A wire clip holds the front end of a fingertip's bellows, and this piece must lock that clip to a plate on the glove. Zero lies on the cloth under the clip's ring, x toward the tip. The plate is of ABS, 15.2 x 13.5 mm, centred on x = 9.5, with its top at z = 1.2; two pegs, 2 mm across and 0.9 mm high, stand on it at x = 7 and 12. The clip's 1.2 mm wire comes down at x = 0 and runs forward on the plate at y = ±5.1. At x = 14.5 both ends turn inward, with a bend radius of 1.8 mm, and nearly meet. The bellows pushes the clip forward with up to 14 N and pulls it back with 7 N, 11 mm above the cloth. Its cuff hangs down to z = 5.5. We use 100,000 a year.

The backward pull would draw straight wires out, so the wire's bed follows the inward turn: a groove 1.4 mm wide and 1.3 mm deep that closes across the front. Ahead of it remain 1.9 mm of plastic, which take the forward push. The groove gives the 1.2 mm wire 0.1 mm of play on each side and over it. Without that play, a tight groove or a bend slightly off would hold the piece up from the plate.

The outline is the plate's own, 15.2 x 13.5 mm, which leaves 0.95 mm of wall outside each wire's groove. At 2 mm thick there is 0.7 mm over the groove, and the top, at z = 3.2, stays well clear of the cuff. Its upper edge is rounded by 0.5 mm.

Two 2.2 mm holes fit over the pegs and locate the piece while its cement sets.

It is moulded in ABS, which bonds well to a plastic plate. Grooves and holes all open downward, so a plain two-part mould makes it.

The model, in CadQuery:

```python
"""Tip pad."""

import cadquery as cq

LONG_LINK = 19
WIRE, WIRE_BEND, WIRE_TRACK = 1.2, 1.8, 5.1  # a tip clip's two legs bear 14 N at the relief pressure: 380 N/mm2
WIRE_PLAY = 0.1  # on each side of the wire in its groove, and over it
PAD_WIDE, PAD_T, PAD_R, PAD_INSET = 13.5, 2, 2, 1.9  # wide enough for a wall beside the wire
SOLE_T = 1.2
PEG_D = 2
PEG_PITCH = 5
TIP_RUN = 14.5  # here the tip clip's runners turn in, so that it can't be drawn out of its pad


def pad_plane(long, z):
    """In the middle of the pad: with long = 0, LONG_LINK / 2 ahead of the clip's ring."""
    return cq.Workplane("XY", origin=((long or LONG_LINK) / 2, 0, z))


def pad_grooves(long):
    """The wire's bed: two grooves, open at the pad's rear end, which meet across its front; and the holes for the plate's pegs."""
    run = long + WIRE_BEND if long else TIP_RUN
    groove = WIRE + 2 * WIRE_PLAY
    depth = WIRE + WIRE_PLAY
    core = (
        cq.Workplane("XY", origin=(0, 0, SOLE_T))
        .rect(2 * run - groove, 2 * WIRE_TRACK - groove)
        .extrude(depth)
        .edges("|Z")
        .fillet(WIRE_BEND - groove / 2)
    )
    pegs = (
        pad_plane(long, SOLE_T)
        .rarray(PEG_PITCH, 1, 2, 1)
        .circle(PEG_D / 2 + 0.1)
        .extrude(depth)
    )
    return (
        cq.Workplane("XY", origin=(0, 0, SOLE_T))
        .rect(2 * run + groove, 2 * WIRE_TRACK + groove)
        .extrude(depth)
        .edges("|Z")
        .fillet(WIRE_BEND + groove / 2)
        .cut(core)
        .union(pegs)
    )


long = 0

plate = (
    pad_plane(long, SOLE_T)
    .rect((long or LONG_LINK) - 2 * PAD_INSET, PAD_WIDE)
    .extrude(PAD_T)
    .edges("|Z")
    .fillet(PAD_R)
    .faces(">Z")
    .edges()
    .fillet(0.5)
    .cut(pad_grooves(long))
)

result = plate
```
